A motor unit on the far carriage of a cutting gantry must be kept from sparks, slag and hands. Datum: rail centre X = 0, beam front face Y = 0, carriage plate underside Z = 0; the plate is 10 thick.

- Motor: 57 square, centred at X 43, Y −80, top at Z 134; it can shift 3 toward +X. Its base reaches forward to Y −144, up to Z 30. Ahead of that only an axle end stands up, to Z 23, at Y −250.
- The plate's front edge is at Y −301.8, with M4 threads at X 85 and 130, Z 5.
- An upright wall, X 3 to 11, closes the inner side and will follow this cover's profile. It has M4 threads in its top at X 7, Y −105 and −30.
- The outer side, up to X 150, gets a separate sheet, joined for good.
- The motor's 6 mm lead comes out of the beam at X 43, Z 98. The cover must lift straight off with the lead connected.
- 200 a year; rough handling.

One bent strip can make the back, top and front, so I use 1.2 mm DC01, laser cut and folded, 147 mm wide from X 3 to 150. The outer end sheet is welded in, and the shell is powder coated.

The top lies at Z 162, which leaves 27 mm over the motor. It is flat from the back to Y −130. Ahead of the motor nothing is tall, so the strip slopes down at 37° to Z 32 and ends in a short upright lip. That lip overlaps the plate's front edge and takes two screws; two more go down into the inner wall.

The back stands 3 mm off the beam. For the lead it has a slot 20 mm wide, open at the bottom and rounded off at Z 108, so the cover lifts away over the lead. The open rims are ground to 0.3 mm chamfers, because this is where people will grab it.

The model, in build123d:

```python
"""Outboard cover. X and Y are as in the brief; Z runs from the floor, so that the carriage plate's underside is at 580."""

import math
from collections import namedtuple
from build123d import *

DOWN = (0, 0, -1)
RIGHT = (1, 0, 0)
BACK = (0, 1, 0)
STANDING = (Align.CENTER, Align.CENTER, Align.MIN)
CLEARANCE = {3: 3.4, 4: 4.5, 5: 5.5, 6: 6.6, 8: 9, 10: 11}  # ISO 273, medium
POINT = 0.3  # length of a drill's point, in diameters
EDGE_BREAK = 0.3  # on the cut edges that a hand meets, of pieces too large for the tumbler
PLATE_TO_ROD = 28
MODULE = 1
RACK_W = 15
RACK_BACK = RACK_W - MODULE  # from the pitch line
PINION_TEETH = 24
PINION_R = PINION_TEETH * MODULE / 2
RAIL_Z = 520
ROD_H = 32
OUTER_LEDGE = 17
OUTER_RACK_X = OUTER_LEDGE + RACK_BACK
BEAM_CABLE_Z = 678
PLATE_Z = RAIL_Z + ROD_H + PLATE_TO_ROD
OUTER_T = 10
OUTER_TOP = PLATE_Z + OUTER_T
COVER_T = 1.2
HOOD_X0, HOOD_X1, HOOD_Z, HOOD_TOP = 3, 150, 578, 742
HOOD_BACK, HOOD_BROW, HOOD_FRONT, HOOD_KNEE = -3, -130, -303, 612
HOOD_SCREW_XS = (85, 130)
HOOD_TOP_SCREWS = (-105, -30)
HOOD_SLOT = 20
CHEEK_T = 8
CHEEK_X = HOOD_X0 + CHEEK_T / 2
OUTER_DRIVE = (OUTER_RACK_X + PINION_R, -80)
Drilling = namedtuple("Drilling", "at along d depth tap pitch thread ream counterbore sink", defaults=(0, 0, 0, False, None, 0))


def clear(m, at, along, depth):
    return Drilling(at, along, CLEARANCE[m], depth + 1)


def mouth(hole):
    """The plane of a hole's mouth, its Z pointing out of the work."""
    return Plane(hole.at, z_dir=-Vector(hole.along))


def drill(holes):
    """Cuts the holes into the part that is being built, like ones as one pattern."""
    patterns = {}
    for hole in holes:
        patterns.setdefault(hole._replace(at=None, along=None), []).append(mouth(hole))
    for hole, planes in patterns.items():
        with Locations(*planes):
            if hole.counterbore:
                CounterBoreHole(hole.d / 2, hole.counterbore[0] / 2, hole.counterbore[1], hole.depth)
            elif hole.sink:
                CounterSinkHole(hole.d / 2, hole.sink / 2, hole.depth, 90)
            else:
                Hole(hole.d / 2, hole.depth)
            if hole.tap:
                Hole(hole.tap / 2, hole.thread)
            with Locations((0, 0, -hole.depth - POINT * hole.d)):
                Cone(0, hole.d / 2, POINT * hole.d, align=STANDING, mode=Mode.SUBTRACT)


def inside_line(corners, t):
    """The inner face of a strip whose outer face runs anticlockwise through the corners."""
    ways = [(Vector(*b) - Vector(*a)).normalized() for a, b in zip(corners, corners[1:])]
    normals = [Vector(-w.Y, w.X) for w in ways]
    shifts = [(a + b) * (t / (1 + a.dot(b))) for a, b in zip([normals[0], *normals], [*normals, normals[-1]])]
    return [(u + s.X, v + s.Y) for (u, v), s in zip(corners, shifts)]


def bent_section(corners, t, plane, radius=None):
    """The section of a bent strip; its inner radius is one thickness if none is given."""
    inner, radius = inside_line(corners, t), radius or t
    with BuildSketch(plane) as sketch:
        with BuildLine():
            FilletPolyline(*corners, radius=radius + t)
            Line(corners[-1], inner[-1])
            FilletPolyline(*inner[::-1], radius=radius)
            Line(inner[0], corners[0])
        make_face()
    return sketch.sketch


def handled_edges(strip, corners, plane):
    """The cut edges of a bent cover that stay open once its walls are in: both outer rims, and both sides of each free end."""
    skin = strip.faces().filter_by(plane, reverse=True)
    tips = [skin.sort_by(lambda f: math.dist(tuple(plane.to_local_coords(f.center()))[:2], end))[0] for end in (corners[0], corners[-1])]
    walls = skin.filter_by(lambda f: f not in tips)
    rims = Wire.combine(walls.edges().filter_by(plane)).sort_by(SortBy.LENGTH)[-2:]
    return [*rims.edges(), *ShapeList(tips).edges().filter_by(plane, reverse=True)]


HOOD_LINE = [(HOOD_BACK, OUTER_TOP + 0.5), (HOOD_BACK, HOOD_TOP), (HOOD_BROW, HOOD_TOP), (HOOD_FRONT, HOOD_KNEE), (HOOD_FRONT, HOOD_Z)]

with BuildPart() as cover:
    extrude(bent_section(HOOD_LINE, COVER_T, Plane.YZ.offset(HOOD_X0)), HOOD_X1 - HOOD_X0, dir=RIGHT)
    chamfer(handled_edges(cover.part, HOOD_LINE, Plane.YZ), EDGE_BREAK)
    drill([clear(4, (x, HOOD_FRONT, PLATE_Z + OUTER_T / 2), BACK, COVER_T) for x in HOOD_SCREW_XS]
          + [clear(4, (CHEEK_X, y, HOOD_TOP), DOWN, COVER_T) for y in HOOD_TOP_SCREWS])
    with BuildSketch(Plane.XZ.offset(-HOOD_BACK)):  # the cover lifts off over the motor's lead
        with Locations((OUTER_DRIVE[0], OUTER_TOP)):
            SlotCenterToCenter(2 * (BEAM_CABLE_Z - OUTER_TOP), HOOD_SLOT, rotation=90)
    extrude(amount=COVER_T, mode=Mode.SUBTRACT)

result = cover.part
```
